A robot's tool plate, 63 mm across, hangs on a force sensor, and a 0.5 mm gap separates it from the wrist's rim. Something must keep splashes (IP54) out of that gap while pushing on the plate with less than 0.5 N, or the sensor reads wrong. With z = 0 on the plate's flat back, the wrist offers a 58 mm bore from z = 2.1 to a shoulder at z = 3.1, and a wider 61 mm recess from there down to the rim at z = 0.5; screw heads inside reach out to 54.5 mm. The plate moves only by the sensor's tiny flexing, and 4,000 seals are needed a year.

A squeezed ring would seal, but it would also carry part of the load that the sensor should feel. So this is a slack lip on a firm base, moulded in one piece from soft silicone of 40 Shore A.

The base is 1.3 mm wide and 1.2 mm high. It is 0.1 mm oversize a side in the 58 mm bore, and its 55.6 mm inside clears the screw heads. That press alone won't hold every seal: a moulded silicone ring of this size varies by about 0.3 mm either way across, more than the 0.2 mm of press, so some would sit loose and let water round the base. So a thin bead of neutral-cure silicone adhesive on the shoulder holds and seals it.

The lip is 0.3 mm thick and leans outward at 35°, so it bends when the plate meets it; an upright lip would be squeezed end-on and push back much harder. As moulded, its tip reaches 0.3 mm past the plate's back, which sets the bend. It stands within the 61 mm recess with room to move outward. A lip of 0.5 mm would push too hard. Unrolled, it is a strip 186 mm wide, 2.7 mm long and 0.5 mm thick, with I = 1.94 mm⁴. So wide a strip can't curl crosswise as it bends, which makes rubber a third stiffer: at 1.7 MPa, 4EI / (L³ sin² 35°) × 0.3 mm gives about 0.61 N without friction. The tip must slide outward as it bends, and a friction of only 0.3 raises that to about 1.1 N, 0.6 N over the limit. At 0.3 mm, I is only 0.42 mm⁴, and the same sum gives about 0.13 N without friction and 0.23 N with it; stretching the ring as its tip slides outward adds less than 0.1 N. Its tip also gets a wipe of fluorinated grease, since dry silicone can stick to the plate instead of sliding. The contact force still has to be measured.

The model, in CadQuery:

```python
"""Tool seal. Silicone of 40 Shore A, drawn as moulded. Its slack lip, greased at the tip, should press on the back of the tool plate (the tool face, below) with under 0.5 N, and so leave the load to the force sensor. Its base is glued to the shoulder with neutral-cure silicone.
The way up is the brief's, but z counts from a connection higher up the wrist: the plate's back, z = 0 in the brief, is at z = -35.75 here"""

import math
import cadquery as cq

FLANGE_OFFSET = 92.1
SEAM = 1  # from a housing's end to the connection that turns under it
SMALL_OUT = 42.35  # from the middle of the last joint's side port to its housing's output end
TOOL_FACE = SMALL_OUT + SEAM - FLANGE_OFFSET
TOOL_PLATE, TOOL_GAP = 13, 0.5
TOOL_END = TOOL_FACE + TOOL_PLATE + TOOL_GAP
FLEXURE_R = 27.5
TOOL_SEAL_R = 29
TOOL_SEAL_DEPTH = 2.6
TOOL_SEAL_BASE = 1.2
TOOL_SEAL_GRIP, TOOL_SEAL_LIP, TOOL_SEAL_BEND = 0.1, 0.3, 0.3  # its press in the seat, its lip's thickness, and how far the tool face bends the lip


def tool_seal_profile():
    """Its outside and its inside, each from the lip's tip to the seat."""
    seat, tip, inner, outer = TOOL_END + TOOL_SEAL_DEPTH, TOOL_END - TOOL_GAP - TOOL_SEAL_BEND, FLEXURE_R + 0.3, TOOL_SEAL_R + TOOL_SEAL_GRIP
    root, lean = seat - TOOL_SEAL_BASE, math.radians(35)
    wide, reach = TOOL_SEAL_LIP / math.cos(lean), (root - tip) * math.tan(lean)
    return [(inner + reach + wide, tip), (inner + wide, root), (outer, root), (outer, seat)], [(inner + reach, tip), (inner, root), (inner, seat)]


outside, inside = tool_seal_profile()
result = cq.Workplane("XZ").polyline(outside + inside[::-1]).close().revolve(360, (0, 0), (0, 1))
```
